Each drive wheel of an indoor service robot turns on a fixed axle. A carrier holds the axle from above; this part closes the grip from below.

- Datum: the axle's centre. The axle is 16 mm round, with flats 14 mm apart at top and bottom, and is gripped over 34 mm of its length.
- The carrier's underside lies 0.5 mm above the datum and is 34 mm along the axle by 50 mm across it. It has two M6 threads 34 mm apart, one each side of the axle. Their screws are tightened to about 6 kN each.
- The screws' force must go into the axle, not into the carrier's face.
- The motor puts up to 10 N m into the axle. The tyre runs 58 mm outboard of the grip's middle and carries up to 540 N.
- 1,000 a year.

The axle must neither turn nor rock, so the clamp force has to land on its flats. I stop the cap 0.5 mm below the axle's centre, which leaves a 1 mm gap to the carrier that never closes. The groove is 16.2 mm wide, so the round sides stay free, and its floor lies 7 mm below centre, on the flat.

The two screws press with 12 kN. Over half the flat's width that resists 12,000 × 3.9 mm = 47 N m, against the motor's 10. The tyre's 540 N × 58 mm = 31 N m is small beside 12 kN acting over half the grip, 17 mm.

Under the groove 11 mm of metal remains. Bent between screws 34 mm apart, it sees 102,000 / 686 = 149 MPa, which 6061-T6 bar carries. The block is 34 × 50 × 17.5 mm with two 6.6 mm holes, milled from flat bar in two set-ups.

The part in OpenSCAD (millimetres):

```openscad
// Axle cap.

$fn = 96;
eps = 0.01;

CLEAR_6 = 6.6;  // clearance hole
AXLE_D = 16;
AXLE_FLATS = 14;
CARRIER_W = 34;
CLAMP_L = 50;
CLAMP_PITCH = 34;
CLAMP_GAP = 1;
CAP_H = 18;

CLAMP_HOLES = [for (side = [1, -1]) [0, side * CLAMP_PITCH / 2]];
GROOVE_W = AXLE_D + 0.2;


// Plain holes from height low to height high.
module drill(points, diameter, low = -1, high = 10) {
    for (point = points)
        translate([point[0], point[1], low])
            cylinder(d = diameter, h = high - low);
}


module axle_cap() {
    difference() {
        translate([-CARRIER_W / 2, -CLAMP_L / 2, -CAP_H])
            cube([CARRIER_W, CLAMP_L, CAP_H - CLAMP_GAP / 2]);
        cube([CARRIER_W + 2 * eps, GROOVE_W, AXLE_FLATS], center = true);
        drill(CLAMP_HOLES, CLEAR_6, -CAP_H - eps, 0);
    }
}


axle_cap();
```
